Two push rods move each foot of our robot, and this post gives them their hold on the heel. Work from the top of the foot plate, 42 mm behind the ankle, in the foot's middle.

The rods end in ball joints centred 58 mm up and 45 mm to each side. Each ball is 14 mm long on a crosswise axis, ends in a 10 mm round face and is held by an M5 screw through it from outside. The foot plate is 6 mm thick and has two countersunk M5 screws coming up, 10 mm to each side.

A plastic shoe is already on the plate when the post goes in from above. Its opening is 56 mm wide, and its top here is about 38 mm up.

Each motor gives 20 N m on a 50 mm crank, or 400 N in its rod; allow 1,050 N for shallow crank angles. The rods lean forward by up to 41° when the robot stands and by almost 90° with the toes drawn right up, and may pull together or against each other. 400 a year.

The balls stand wider apart than the shoe's opening, so the post is a T: a narrow stem through the shoe and a crossbar above it. I mill it from 30 mm 7075 plate, with its outline cut in one setup. Stem and bar are 12 mm thick, and the foot is 28 mm from back to front.

The stem is 34 mm wide at the foot and stays near that until it is clear of the shoe, then spreads in a 14 mm radius to a bar 68 mm long. An 18 mm window lightens the stem.

Each end of the bar has a boss, 10 mm across and 4 mm long, which matches the ball's face and keeps the tilting rod off the bar. With 1,050 N at the ball's centre, 11 mm from the boss's root, the moment is 11.6 N m and the stress about 126 MPa round the M5 hole.

The threads are 9.5 mm deep for the balls and 11.5 mm under the stem, and the front pair's run right through the foot. The bar's ends are machined from each side, so that both ball faces are square to their axis.

A foot no longer than the stem's 12 mm, on two screws, is too weak. With the toes right up, both rods together can pull forward with 2,100 N, 58 mm above the plate. These 122 N m would tip such a post over its front edge, only 6 mm from the screws, and put 10 kN in each, where a countersunk M5 of class 10.9 is tightened to about 8 kN. Rods that work against each other twist the post with up to 94.5 N m, and the friction of two screws holds about 24 N m.

So the foot reaches 16 mm further forward, 14 mm high, with a second pair of M5 screws 16 mm ahead of the first. Two 5 x 16 mm dowels on the middle line, 43 and 25 mm behind the ankle, take the twist. They are pressed into the post and stand 5.5 mm out of it. Each screw then sees 2.8 kN and each dowel 5.3 kN, and 4 mm stay free to the ankle's clevis. The foot's front edge bears 5.5 kN, which bends the foot with about 80 MPa where it meets the stem; that corner has a 3 mm radius.

I ask the foot plate's designer for two more countersunk M5 holes, 26 mm behind the ankle and 10 mm to each side, and for two reamed holes 5.02 mm wide for the dowels, the front one 0.3 mm longer fore and aft so that both pins go in. The rubber sole's designer is asked for two 11.6 mm holes under the new screws.

The part in build123d (millimetres):

```python
"""Heel post. The origin lies on the ankle's roll axis, 20 above the foot plate's top; X is forward and Z up."""

import math
from types import SimpleNamespace as Sizes
from build123d import *

ANKLE_HEIGHT = 30
PITCH = {2.5: 0.45, 3: 0.5, 4: 0.7, 5: 0.8}
CORE = {2.5: 2.05, 3: 2.5, 4: 3.3, 5: 4.2}
BALL = Sizes(d=13, neck=7, foot=10, half=7, race=17, wide=4.5, stake=0.7)  # stake: the chamfers in a rod's eye
HEEL_X, HEEL_Y, HEEL_Z, HEEL_THICK, HEEL_FOOT, HEEL_BOSS = -42, 45, 38, 12, 17, (BALL.foot, 4)
SOLE = Sizes(heel=-101.5, toe=121.5, wide=100, heel_wide=84, thick=4, plate=6)
HEEL_SCREW, HEEL_STEP = 10, Sizes(long=16, high=14, root=3)  # step: the foot's reach ahead of the stem, for a second pair of screws
DOWEL, HEEL_DOWEL_X, PIN_PRESS = (5, 16), (-43, -25), 0.02  # the dowels take the rods' twist
X, Y, Z = Vector(1, 0, 0), Vector(0, 1, 0), Vector(0, 0, 1)
CUT = Mode.SUBTRACT
DOWN = (Align.CENTER, Align.CENTER, Align.MAX)
FAR = 400


def frame(origin, z, x=None, y=None, side=1):
    """A place by its origin and axes; side -1 gives its counterpart on the right."""
    flip = lambda v: Vector(Vector(v).X, side * Vector(v).Y, Vector(v).Z)
    x = flip(y).cross(flip(z)) if y is not None else x if x is None else flip(x)
    return Plane(flip(origin), x_dir=x, z_dir=flip(z)).location


def lifted(places, by):
    return [p * Pos(0, 0, by) for p in places]


def side_plane(y):
    """Sketch x and y are X and Z; extrusions run toward -Y."""
    return Plane((0, y, 0), x_dir=X, z_dir=-Y)


def hole(places, d, depth, mode=CUT):
    """Down from each place."""
    with Locations(*places):
        Cylinder(d / 2, depth, align=DOWN, mode=mode)


def tapped(places, m, depth):
    hole(places, m, depth)
    hole(places, CORE[m], depth + 2 * PITCH[m])


def dowel_holes(places, d, depth):
    """Blind, reamed for a press fit."""
    hole(places, d - PIN_PRESS, depth)
    hole(places, d - 0.2, depth + 0.6)


def outline(*circles):
    """The face inside a band laid anticlockwise round circles (x, y, radius); a negative radius is a hollow corner."""
    runs = []
    for (x0, y0, r0), (x1, y1, r1) in zip(circles, circles[1:] + circles[:1]):
        way = Vector(x1 - x0, y1 - y0)
        out = way.normalized().rotate(Axis.Z, -math.degrees(math.acos((r0 - r1) / way.length)))
        runs.append((Vector(x0, y0) + out * r0, Vector(x1, y1) + out * r1))
    edges = []
    for (start, end), (following, _) in zip(runs, runs[1:] + runs[:1]):
        edges.append(Edge.make_line(start, end))
        if (following - end).length > 1e-6:
            edges.append(Edge.make_tangent_arc(end, end - start, following))
    return Face(Wire(edges))


def slab(x0, x1, y0, y1, r=0):
    """A rectangle by its sides, with round corners."""
    return outline((x0 + r, y0 + r, r), (x1 - r, y0 + r, r), (x1 - r, y1 - r, r), (x0 + r, y1 - r, r))


def pad(plane, face, amount, mode=Mode.ADD, taper=0):
    """Sketches the face on the plane and extrudes it."""
    with BuildSketch(plane) as sketch:
        add(face)
    extrude(sketch.sketch, abs(amount), dir=plane.z_dir * math.copysign(1, amount), taper=taper, mode=mode)


SOLE_TOP = SOLE.thick - ANKLE_HEIGHT
PLATE_TOP = SOLE_TOP + SOLE.plate
HEEL_SCREWS = [frame((HEEL_X + ahead, k * HEEL_SCREW, SOLE_TOP), -Z) for ahead in (0, HEEL_STEP.long) for k in (1, -1)]
HEEL_DOWELS = [frame((x, 0, PLATE_TOP), -Z) for x in HEEL_DOWEL_X]
heel_ball = lambda k: frame((HEEL_X, k * HEEL_Y, HEEL_Z), k * Y)

r, (d, proud) = HEEL_THICK / 2, HEEL_BOSS
half = HEEL_Y - BALL.half - proud
front, top, root = HEEL_X + r + HEEL_STEP.long, PLATE_TOP + HEEL_STEP.high, HEEL_STEP.root
with BuildPart() as part:
    with BuildSketch(Plane.YZ.offset(HEEL_X - r)):
        add(outline((-HEEL_FOOT, PLATE_TOP, 0), (HEEL_FOOT, PLATE_TOP, 0), (HEEL_FOOT + 13, HEEL_Z - 26, -14), (half, HEEL_Z - r - 1, 0), (half, HEEL_Z + r, 0),
                    (-half, HEEL_Z + r, 0), (-half, HEEL_Z - r - 1, 0), (-HEEL_FOOT - 13, HEEL_Z - 26, -14)))
        add(slab(-9, 9, PLATE_TOP + 16, HEEL_Z - 12, 6.5), mode=CUT)
    extrude(amount=HEEL_THICK + HEEL_STEP.long)
    pad(side_plane(FAR), outline((HEEL_X - r, PLATE_TOP, 0), (front, PLATE_TOP, 0), (front, top, 0), (HEEL_X + r + root, top + root, -root), (HEEL_X, HEEL_Z, r)), 2 * FAR, Mode.INTERSECT)
    ends = lifted([heel_ball(1), heel_ball(-1)], -BALL.half)
    hole(ends, d, proud, Mode.ADD)
    tapped(ends, 5, 9.5)
    tapped(lifted(HEEL_SCREWS[:2], -SOLE.plate), 5, 11.5)
    tapped(lifted(HEEL_SCREWS[2:], -SOLE.plate), 5, HEEL_STEP.high + 1)  # right through the step
    dowel_holes(HEEL_DOWELS, DOWEL[0], DOWEL[1] - SOLE.plate + 0.5)  # the pins end 0.5 inside the foot plate

result = part.part
```
